- Joins the two posts of a clamp-in doorway gate at the bottom; people step over it.
- Datum: its centre-line, 60 mm above the floor. The step may be 120 mm high at most.
- Posts: S355 tube, 30 mm wide, 20 mm deep, 1.2 mm wall. Their inner faces are 500 mm apart at 15 mm above the datum, and each leans outward by 1° going up.
- A hinge sleeve, 20 mm across with a 17 mm bore, stands upright 15 mm above the datum, its axis 13 mm from the right post. Mop water runs into it.
- Each post is pressed inward with 220 N, 645 mm above the datum. A post alone gives 0.031 mm/N there; with this part the total should be about 0.07 mm/N.
- The saw cell is set up for the posts' section only.
- 30,000 a year.

The load is a bending moment along the whole length: 220 N × 645 mm = 142,000 N·mm. The posts' own tube, 30 mm upright, suits it. It adds about 0.037 mm/N at the pads, which brings the total to 0.068, and it needs no second section in the saw cell.

The ends are sawn at 1°, with the long side of 500 mm on top. Over 30 mm of height each end loses only 0.5 mm, yet this sets the posts' lean without any bending.

A 4 mm hole goes through both top and bottom walls, 13 mm from the right end, and drains the hinge sleeve. It is also the weakest section: about 770 mm³ of section modulus remains, so the stress is near 185 MPa, about half the yield of S355.

The part in CadQuery (millimetres):

```python
"""Bottom rail. Its top, the long side between the mitres, is toward -x; the hole drains the lower hinge sleeve."""

import math

import cadquery as cq

OPENING = 500  # between the posts
TUBE_W = 30
TUBE_D, TUBE_R, TUBE_WALL = 20, 2, 1.2  # depth, corner and wall of posts and rail
POST_LEAN = 1  # degrees; for a doorway under 714 the posts are pressed together by hand to stand the gate in
VENT_HOLE = 4
SLEEVE_D = 20
SADDLE_T = 3
HINGE_OFFSET = SADDLE_T + SLEEVE_D / 2
DRAIN_AT = OPENING - HINGE_OFFSET


def frame_tube(length):
    outer = cq.Workplane("XY").rect(TUBE_W, TUBE_D).extrude(length).edges("|Z").fillet(TUBE_R)
    bore = (
        cq.Workplane("XY")
        .rect(TUBE_W - 2 * TUBE_WALL, TUBE_D - 2 * TUBE_WALL)
        .extrude(length)
        .edges("|Z")
        .fillet(TUBE_R - TUBE_WALL)
    )
    return outer.cut(bore)


tube = frame_tube(OPENING)

# side view between the mitres, drawn past both sides of the tube
mitre = TUBE_W * math.tan(math.radians(POST_LEAN))
between_posts = (
    cq.Workplane("XZ")
    .polyline([
        (-TUBE_W, -mitre / 2),
        (TUBE_W, 1.5 * mitre),
        (TUBE_W, OPENING - 1.5 * mitre),
        (-TUBE_W, OPENING + mitre / 2),
    ])
    .close()
    .extrude(TUBE_D, both=True)
)
drain = cq.Workplane("YZ").center(0, DRAIN_AT).circle(VENT_HOLE / 2).extrude(TUBE_W, both=True)

rail = tube.intersect(between_posts).cut(drain)

result = rail
```
